- Inner side bar of an exoskeleton's left calf. It hangs from two hoops round the calf and carries one side of the foot.
- Datum: the ankle bolt's axis on the bar's centre line, seen from the calf.
- Hoops: flat bands, 38.1 mm high and 5 mm thick, on the side away from the calf, their middles 43 and 147 mm above the ankle. Each has two M5 threads: 10 mm right and 8 mm up from its middle, and 10 mm left and 8 mm down.
- Foot: a 3 mm steel plate, also on the far side, turns on an M8 bolt when that is slack and is clamped by it in use.
- The calf needs 110 mm of the 142 mm between the hoops' sides; a similar bar stands opposite. No screw may stand proud toward it.
- Load: 7 Nm about the ankle if the toe is caught.
- Two a year, for a dry laboratory.

Smooth screws on the calf's side decide the thickness. An M8 countersunk head sinks 4.5 mm, and in 9.525 mm bar it leaves 5 mm of metal to clamp the foot against. Two such bars leave 142 − 19 = 123 mm for the calf.

The load would allow far less: 7,000 / 2,304 = 3 MPa in the plain section. So this is stock 6061-T6 flat, 38.1 mm wide, sawn to 191 mm and drilled.

It starts level with the upper hoop's top edge and ends 25 mm below the ankle, which leaves 20 mm of metal under the 9 mm bolt hole.

The four M5 holes are countersunk so that the heads lie 0.5 mm under the face, which gains thread in the thin hoops. Each diagonal pair stops the bar from turning on its hoop.

The model, in CadQuery:

```python
"""Left ankle upright.

The origin is on the knee axis, 352 mm above the ankle bolt. Y points up, z = 0 is the calf's side, and +X points left as seen from the calf.
"""

import cadquery as cq

SHANK = 352  # knee axis to ankle bolt
BAR_W, BAR_T = 38.1, 9.525
CLEAR = {3: 3.4, 4: 4.5, 5: 5.5, 6: 6.6, 8: 9}
SUNK_HEAD = {3: 6.72, 4: 8.96, 5: 11.2, 6: 13.44, 8: 17.92}
RECESS = 0.5  # heads lie this far under the face where the next bar is tapped, for a whole diameter of thread
SHANK_END = 377
HOOPS = (205, 309)  # knee axis to their middles
HOOP_SCREWS = [(-10, 8), (10, -8)]

top, bottom = BAR_W / 2 - HOOPS[0], -SHANK_END

result = (
    cq.Workplane("XY")
    .center(0, (top + bottom) / 2)
    .box(BAR_W, top - bottom, BAR_T, centered=(True, True, False))
    # countersinks in the face z = 0; this plane takes its points as (y, x)
    .copyWorkplane(cq.Workplane("YX"))
    .pushPoints([(y - hoop, x) for hoop in HOOPS for x, y in HOOP_SCREWS])
    .cskHole(CLEAR[5], SUNK_HEAD[5] + 2 * RECESS, 90)
    .pushPoints([(-SHANK, 0)])
    .cskHole(CLEAR[8], SUNK_HEAD[8], 90)
)
```
